A stainless spray pipe has to be carried by a square steel arm and come off it for service. Your piece is the joint. Zero is the arm's open mouth.

Inside, the arm is 26 square and free to a depth of 190. Two M6 bolts cross it at depths of 15 and 65. The pipe, 25 outside and 19 inside, starts 10 in front of the mouth. Your piece must hold it for good and close it against 7 bar. A rubber seal, 6 thick, sits round the piece directly in front of the mouth.

Use the hinge's full drag of 40 N m as the bending load. Spray runs over the joint. 100 a year.

One inch bright bar, 25.4, fits the 26 arm with 0.3 a side as bought. Most of the piece then needs no turning on its outside. It is 304, to weld to the stainless pipe and stand the spray. The play is only 0.6 in all, and the weld seam inside a bought square tube can stand higher, so the arm's seam must be filed flush for 80 from the mouth before the arm is painted.

The bar goes 80 into the arm, so both cross bolts pass through it in 6.6 holes 50 apart, and the far hole still has 11.7 of metal behind it. Being solid, it keeps the bolts from squeezing the arm. Bending is 40 N m over 1,609 mm³, or 25 MPa; the thinner plug inside the pipe would see 62 MPa if the weld took none of it.

In front of the mouth the full diameter continues for 10: 6 for the seal and 4 to keep it off the weld. From there a turned plug, 18.7 across and 15 long, enters the pipe's 19 bore and holds it in line for welding. The solid bar closes the pipe. Chamfers of 1 lead both ends in.

CAD program (build123d, mm):

```python
"""Boom spigot."""

from build123d import *

RIGHT = (1, 0, 0)
AHEAD = (0, 1, 0)
UP = (0, 0, 1)
CUT = Mode.SUBTRACT
CLEAR = {3: 3.4, 4: 4.5, 5: 5.5, 6: 6.6, 8: 9, 10: 11}  # clearance holes of metric screws
ARM = 30
ARM_BOLTS = (15, 65)
PIPE_D = 25
PIPE_WALL = 3
SPIGOT_IN = 80
SPIGOT_COLLAR = 10


def place(point=(0, 0, 0), z=UP, x=None):
    """A place whose own z points along z."""
    z = Vector(z)
    across = AHEAD if abs(z.X) > 0.9 else Vector(AHEAD if abs(z.Z) > 0.1 else UP).cross(z)
    return Location(Plane(origin=point, z_dir=z, x_dir=x or across))


def barrel(d, starts, along, length, mode=Mode.ADD):
    """A cylinder from each of the starts."""
    with Locations([place(start, along) for start in starts]):
        Cylinder(d / 2, length, align=(Align.CENTER, Align.CENTER, Align.MIN), mode=mode)


def holes(d, starts, along, depth):
    barrel(d, starts, along, depth, CUT)


def outline(corners, plane=Plane.XY, r=0):
    with BuildSketch(plane) as sketch:
        Polygon(*corners, align=None)
        if r:
            fillet(sketch.vertices(), r)
    return sketch.sketch


def turned(corners, mode=Mode.ADD):
    """A body of revolution about z, from its corners (radius, z)."""
    return revolve(outline(corners, Plane.XZ), Axis.Z, mode=mode)


def cross_holes(d, size, heights, along=RIGHT):
    holes(d, [Vector(along) * (-size / 2) + Vector(0, 0, z) for z in heights], along, size)


PLUG_R = PIPE_D / 2 - PIPE_WALL - 0.15
SPIGOT_R = 25.4 / 2  # one inch bright bar
SPIGOT = [(0, -SPIGOT_COLLAR - 15), (PLUG_R - 1, -SPIGOT_COLLAR - 15), (PLUG_R, -SPIGOT_COLLAR - 14), (PLUG_R, -SPIGOT_COLLAR),
          (SPIGOT_R, -SPIGOT_COLLAR), (SPIGOT_R, SPIGOT_IN - 1), (SPIGOT_R - 1, SPIGOT_IN), (0, SPIGOT_IN)]

with BuildPart() as spigot:
    turned(SPIGOT)
    cross_holes(CLEAR[6], ARM, ARM_BOLTS)

result = spigot.part
```
